This is the tube that goes through the lids of our sample cups and sucks up diluted blood. A separate solid point closes its lower end, with a shank 1 mm up the bore. Datum: that lower end.

At the top, the tube enters a fitting whose underside is at 52.2 mm; the fitting's channel has its axis at 53.7 mm. On the way it slides through an O-ring of 1.2 mm bore and a slit silicone wiper, thousands of times. At the lowest position the datum is 4.2 mm above the cup's bottom, and at least 10 mm of liquid remains.

For rinsing the needle rises until the wiper lies 2.4 mm below the datum and the O-ring begins 2.5 mm above it. Liquid must enter between them. Piercing takes 20 N along the tube; allow for 65 N before the drive stalls. Total volume matters, since every microlitre is flushed several times. 200 a year.

The O-ring sets the outside at 1.2 mm. I keep the bore at 0.5 mm: it holds only 10 µl over the length, and the thick wall resists buckling. Fixed at the top and held only by the lid, the needle bears about 130 N, twice the stall force, and more with the seals guiding it. Hard-drawn 316 tube is cut to 53.2 mm, which puts about 1 mm inside the fitting.

The 0.4 mm eye is drilled through both walls 1.5 mm above the lower end. It clears the point's shank, lies under the remaining liquid, and sits between wiper and O-ring for the rinse.

A sharp eye would cut the silicone, so it lies in a ground and polished waist of 0.9 mm with 20° slopes. About 0.28 mm² of steel remains there: 65 N gives 230 MPa, well within hard-drawn tube.

CAD program (CadQuery, mm):

```python
"""Needle.  Its eye lies in a polished waist, which spares the wiper; raised, eye and point both stand between the wash block's seals."""

from math import radians, tan
import cadquery as cq

NEEDLE_D, NEEDLE_BORE, NEEDLE_Z = 1.2, 0.5, 153.5
NEEDLE_EYE_D, NEEDLE_EYE_UP, WAIST_D, WAIST_L, WAIST_SLOPE = 0.4, 1.5, 0.9, 0.6, 20
WAIST_RAMP = (NEEDLE_D - WAIST_D) / 2 / tan(radians(WAIST_SLOPE))
FITTING_Z = 207.2
NEEDLE_TOP = FITTING_Z - 0.5


def section(*corners):
    """The half section of a round piece from (diameter, z)."""
    return cq.Workplane("XZ").polyline([(d / 2, z) for d, z in corners]).close()


WAIST = [(d, NEEDLE_EYE_UP + z) for d, z in ((NEEDLE_D, -WAIST_L / 2 - WAIST_RAMP), (WAIST_D, -WAIST_L / 2), (WAIST_D, WAIST_L / 2), (NEEDLE_D, WAIST_L / 2 + WAIST_RAMP))]

length = NEEDLE_TOP - NEEDLE_Z
eye = cq.Workplane("YZ", origin=(0, 0, NEEDLE_EYE_UP)).circle(NEEDLE_EYE_D / 2).extrude(NEEDLE_D / 2, both=True)

result = (
    section((NEEDLE_BORE, 0), (NEEDLE_D, 0), *WAIST, (NEEDLE_D, length), (NEEDLE_BORE, length))
    .revolve(360, (0, 0, 0), (0, 1, 0))
    .cut(eye)
)
```
